- Holds a lamp above a camera tube and leads its wires down into the tube, dry.
- Datum: the crown of the camera tube (aluminium, 45 mm outside, 7 mm wall), which has a 12 mm radial hole.
- Lamp: round aluminium housing, 28 mm across, its axis 24 mm above the datum. Its underside has a flat seat 16 mm across at 12 mm, then a bore of 13 mm for 6 mm, then an M12 × 1 thread down to 16 mm from the seat.
- The lamp goes on last and is aimed by turning, in a jig; high-strength thread locker on the thread holds it there.
- Wires: two thin cores with room to be threaded through.
- Load: 42 N head-on at the lamp, the full thrust of both side thrusters, when the vehicle pushes against an obstacle, and a harder knock when it runs into one; 0.8 MPa of water outside.
- Fresh and sea water.
- One per vehicle, 120 a year.

Welding near a finished lamp would be awkward, so the neck is welded to the tube alone, in the open, and the lamp screws on afterwards. That makes it a turned piece of 6061-T6, which welds to the aluminium tube.

At the foot, an 11.9 mm pilot drops 3 mm into the tube's hole and centres it. The column above is 15 mm thick and 12 high, which puts the lamp's seat where it belongs. The upper 14 mm carry the seal first, then the M12 × 1 thread. The O-ring, 10.5 × 1.5, sits on a smooth 12.95 mm land, so the thread stays dry. Turned to its aim, the lamp can stand up to one pitch, 1 mm, off the shoulder; the ring still seals in its bore.

A 7 mm bore passes the wires and leaves 1.85 mm of wall under the O-ring's groove. The 42 N bends the neck there with about 4 MPa and at the weld with 3 MPa, so the bore could be generous. A knock at speed is harder than the thrust. The weld's heat softens the neck to about 100 MPa, past the groove, and there it yields first, at about 950 N on the lamp; that stops the 15 kg vehicle from 0.5 m/s only if head and obstacle give 4 mm between them.

CAD program (build123d, mm):

```python
"""Lamp neck. Welded to the camera housing in the open, before the lamp goes on."""

from build123d import *

BOSS_PILOT = 3
LAND = 5.5
RELIEF = 2.5
SPIGOT = 14
GROOVE_AT = 1.7
GROOVE_W = 2
GROOVE_DEEP = 1.15
SLIP = 0.05
EDGE = 0.5
LAMP_UP = 46.5
CAMERA_D = 45
LAMP_D = 28
LAMP_NECK_D = 15
LAMP_NECK_PILOT_D = 12
LAMP_NECK_THREAD = 12
LAMP_NECK_BORE = 7


def outline(*points, plane=Plane.XZ):
    """A closed sketch. A point's third number is the radius of the arc that leads to it, positive clockwise."""
    with BuildSketch(plane) as sketch:
        with BuildLine():
            for start, end in zip(points, points[1:] + points[:1]):
                if len(end) == 3:
                    RadiusArc(start[:2], end[:2], end[2])
                else:
                    Line(start[:2], end)
        make_face()
    return sketch.sketch


def groove(r, root, start, wide):
    return [(r, start), (root, start), (root, start + wide), (r, start + wide)]


def spigot(thread, shoulder, toward=1):
    """Male half of the sealed screw joint, from its shoulder to its tip."""
    r = thread / 2
    land, root = r + 0.5 - SLIP / 2, r - 0.8
    points = [(land, 0), *groove(land, r + 0.5 - GROOVE_DEEP, GROOVE_AT, GROOVE_W), (land, LAND), (root, LAND), (root, LAND + RELIEF), (r, LAND + RELIEF), (r, SPIGOT - 0.8), (root, SPIGOT)]
    return [(radius, shoulder + toward * z) for radius, z in points]


LAMP_SEAT = 2  # the flat round the neck's socket, below the housing's skin
LAMP_NECK_HIGH = LAMP_UP - (CAMERA_D + LAMP_D) / 2 + LAMP_SEAT

r, pilot, bore, top = LAMP_NECK_D / 2, LAMP_NECK_PILOT_D / 2 - SLIP, LAMP_NECK_BORE / 2, LAMP_NECK_HIGH + SPIGOT
with BuildPart() as neck:
    foot = [(bore, -BOSS_PILOT), (pilot - EDGE, -BOSS_PILOT), (pilot, EDGE - BOSS_PILOT), (pilot, 0), (r, 0)]
    revolve(outline(*foot, (r, LAMP_NECK_HIGH), *spigot(LAMP_NECK_THREAD, LAMP_NECK_HIGH), (bore, top)), Axis.Z)

result = neck.part
```
